In a crawler's track tensioner this part joins the two blocks that carry the front wheel to the recoil spring behind them, and moves back 25 mm when a stone enters the track. All measured from the spring's axis: the spring is 125 mm outside and 75 mm inside; the blocks are 20 mm thick and 75 mm high, centred 68.5 mm to each side, with two M10 threads 50 mm apart in their rear ends; an M24 rod passes through the middle, with its nut's 44 mm washer in front and a 36 mm hexagon shoulder that stops the recoil behind. Walls stand at ±80 mm, and guide bars reach in from them to ±53 mm, 39 mm above and below; the spring gives up to 43.8 kN and the wheel up to 49 kN, and 300 are needed a year.

The blocks push at 68.5 mm and the spring answers on a ring of 50 mm mean radius, so the part bends like a short beam. Half of 43.8 kN on a lever of 36.7 mm makes 804 N m. In a 20 mm plate, 125 mm high less the 26 mm rod hole, the section is 6,600 mm³ and the stress 122 MPa. At 49 kN the rod's shoulder takes the rest, and it comes to about 145 MPa, well within S355.

The outline joins a 125 mm disc, which seats the whole spring, to a bar 157 mm wide and 73 mm high, which covers both blocks. The disc clears the corners of the guide bars by 3 mm. The bar is 2 mm lower than the blocks and has rounded corners, so it leads them in between the guides.

It is laser cut. The four 11 mm screw holes are drilled in a jig, and the screws' heads clear the spring by 2 mm.

The model, in CadQuery:

```python
"""Yoke. Front seat of the spring, bolted across the two slide blocks; lower than they are, it leads them in between the guide bars"""

import cadquery as cq

WALL_IN = 80
SLIDE_PLAY = 1.5
BLOCK_T = 20
BLOCK_H = 75
BLOCK_MID = WALL_IN - SLIDE_PLAY - BLOCK_T / 2
YOKE_T = 20
YOKE_BOLTS = 50
SPRING_D = 125
CLEARANCE = {8: 9, 10: 11, 12: 13.5, 16: 17.5, 24: 26}

yoke = (
    cq.Workplane("XY")
    .box(2 * BLOCK_MID + BLOCK_T, BLOCK_H - 2, YOKE_T, centered=(True, True, False))
    .edges("|Z")
    .fillet(4)
    .union(cq.Workplane("XY").circle(SPRING_D / 2).extrude(YOKE_T))
    .faces(">Z")
    .workplane(origin=(0, 0, YOKE_T))
    .hole(CLEARANCE[24])
    .rarray(2 * BLOCK_MID, YOKE_BOLTS, 2, 2)
    .hole(CLEARANCE[10])
)

result = yoke
```
